A robot's front wheel turns on two 6201 ball bearings (12 × 32 × 10 mm), and something must keep their inner rings apart when the axle nut is tightened. Two are needed a year, one in each wheel.

- The hub is 50 mm long. The bearings sit flush with its ends, against shoulders.
- Between the bearings the hub's bore is 27 mm.
- The stub axle is 12 mm and passes through.
- An M10 nut clamps the whole stack with up to about 10 kN.
- It may touch only the inner rings, whose faces reach to about 18 mm diameter.

The length follows from the hub: 50 − 2 × 10 = 30 mm, the same as the distance between the bearing shoulders. If it were shorter, the nut would press the balls sideways against their races.

An outside of 16 mm stays on the inner rings and well away from the hub. The bore is 12.5 mm, so it slides over the axle without being a fit. The wall between them has 78 mm² of section, and 10 kN puts 128 MPa on it, which free-cutting steel bears easily. Aluminium would save a few grams but settle more under the nut.

It is turned and drilled from bar, with both faces cut square to the bore, then tumbled to take off burrs and zinc plated.

CAD program (FreeCAD, mm):

```python
"""Wheel spacer."""

import FreeCAD as App
import Part
from FreeCAD import Vector

STUB_D = 12
STUB_COLLAR = 17
FRONT_HUB = 50
WHEEL_BEARING = (12, 32, 10)

bore = STUB_D + 0.5
outside = STUB_COLLAR - 1
z0 = 0
z1 = FRONT_HUB - 2 * WHEEL_BEARING[2]

spacer = Part.makeCylinder(outside / 2, z1 - z0, Vector(0, 0, z0))
result = spacer.cut(Part.makeCylinder(bore / 2, z1 - z0, Vector(0, 0, z0)))
Part.show(result)
```
